We need the shaft for the free-running belt pulley at the far end of a linear slide. All positions are from the belt's centre line, along the shaft.

- Pulley: 12 mm bore, end faces at ±9. A rim bored 16 stands 0.5 beyond each face. Two M3 set screws at 0, about 86° apart.
- Bearings: two sealed 6900 (10 × 22 × 6; inner ring 13.8 outside), pressed on. Each is held outward by a fixed lip at ±17, with a 20 mm opening. We want 0.2 mm of total end float.
- Nothing may pass ±21.

The belt pulls with 200 N at the centre, at up to 80 rpm. The pulley must come off again after years indoors. 300 a year.

Bending is no issue here. Each bearing takes 100 N, 13.9 mm from the centre, and even an 11 mm round section sees only about 11 MPa. The bores therefore set the diameters.

I turn it from 303 stainless, which cuts freely and needs no plating on its fits. The journals are 10.005 mm for a light press. Their shoulders stand at ±10.9: 17 less the 6 mm bearing and half the float.

The pulley slides on over 11.97 mm and stops against a 13.6 mm collar at +9, which puts it in line with the belt. That collar enters the pulley's 16 mm rim and stays below the 13.8 mm inner ring, so it never rubs the seal.

Each set screw lands on its own flat, 8 mm long and 5.5 mm from the axis. The two flats lie 86.4° apart, as the screws do. Each screw's burr then stays below the round. With a single flat, the other screw would bear on the round itself. The bore has only 0.03 mm of play, and a burr higher than that would jam it when the pulley is pulled off. The shaft ends at ±17.2, inside the lips' openings.

The model, in CadQuery:

```python
"""Idler shaft."""

import cadquery as cq

EDGE = 0.4  # broken edges and lead-ins
RAIL_W = 42
PULLEY_W = 16
PULLEY_BORE = 12
FLANGE_T = 1
HUB_END = PULLEY_W / 2 + FLANGE_T
TEETH = 25
SET_SCREW_ANGLES = (0, 6 * 360 / TEETH)  # each lies in a groove of the pulley, and has a flat under it
BEARING_BORE = 10
BEARING_W = 6
LIP_T = 4
END_FLOAT = 0.2  # the caps' lips never squeeze the bearings
SHOULDER_Y = RAIL_W / 2 - LIP_T - BEARING_W - END_FLOAT / 2
SHAFT_D, JOURNAL_D, JOURNAL_L = PULLEY_BORE - 0.03, BEARING_BORE + 0.005, BEARING_W + 0.3  # journals are k5
FLAT_R, FLAT_L, STUB_D, STUB_END = 5.5, 8, 8, 28
SHOULDER_D = 13.6  # the pulley stops against it, in line with the belt


def shaft_steps(driven):
    """Diameter, start and end of each step of a pulley shaft."""
    end = SHOULDER_Y + JOURNAL_L
    steps = [(JOURNAL_D, -end, -SHOULDER_Y), (SHAFT_D, -SHOULDER_Y, HUB_END), (SHOULDER_D, HUB_END, SHOULDER_Y), (JOURNAL_D, SHOULDER_Y, end)]
    return steps + [(STUB_D - 0.01, end, STUB_END)] * driven


driven = False

shaft = cq.Workplane("XY")
for d, start, end in shaft_steps(driven):
    step = (
        cq.Workplane("XY", origin=(0, 0, start))
        .circle(d / 2)
        .extrude(end - start)
        .faces("<Z" if start < 0 else ">Z")
        .edges()
        .chamfer(EDGE / 2 if d > JOURNAL_D else EDGE)
    )
    shaft = shaft.union(step)

flat = cq.Workplane("XY", origin=(FLAT_R, 0, 0)).box(SHAFT_D, SHAFT_D, FLAT_L, centered=(False, True, True))
for a in SET_SCREW_ANGLES:
    shaft = shaft.cut(flat.rotate((0, 0, 0), (0, 0, 1), a))

result = shaft
```
